A conveyor trough hangs between two upright frame plates and rises and falls with the loading apron at its lower end. Something must keep it central without holding it.

Needs:
- Fill most of the 20 mm between the trough's outer face and the frame plate, at two places on each side.
- Leave 2 mm free per side, since both structures are welded and not machined.
- Slide on the frame plate while the trough moves up to 90 mm up and 40 mm down.
- At the upper place the trough rises 75 mm, and the frame plate ends at least 150 mm above the guide's centre. The trough slopes at 16°.
- Take 3 kN sideways when the machine stands across a slope.
- Live with grit and water, without grease.

Yearly need: 120.

I make it a plain block welded to the trough. It is 18 mm thick, which is the 20 mm gap less the 2 mm of play.

A 90 mm square spreads 3 kN to 0.37 MPa, low enough for dry steel that moves only when the apron does. Tilted with the trough, its top corner stands 56 mm over its centre. After 75 mm of rise it is still at least 19 mm inside the frame plate's edge, so it can't hook over it.

Rollers or bronze would need grease and covers for a few slow strokes a shift. S355 welds straight to the trough, and laser-cut squares need no further work but paint. The square has no top or bottom, so one piece serves all four places.

The model, in build123d:

```python
"""Trough pad."""

from build123d import *

WELD_FLOAT = 2
FRAME_X = 232
TROUGH_X = 204
TROUGH_T = 8
TROUGH_OUT = TROUGH_X + TROUGH_T
TROUGH_PAD = 90


def holes(d, *centres):
    with Locations(*centres):
        Circle(d / 2, mode=Mode.SUBTRACT)


w = TROUGH_PAD
h = TROUGH_PAD
thickness = FRAME_X - TROUGH_OUT - WELD_FLOAT
d = 0
centres = ()

with BuildPart() as plate:
    with BuildSketch():
        Rectangle(w, h)
        if centres:
            holes(d, *centres)
    extrude(amount=thickness)

result = plate.part
```
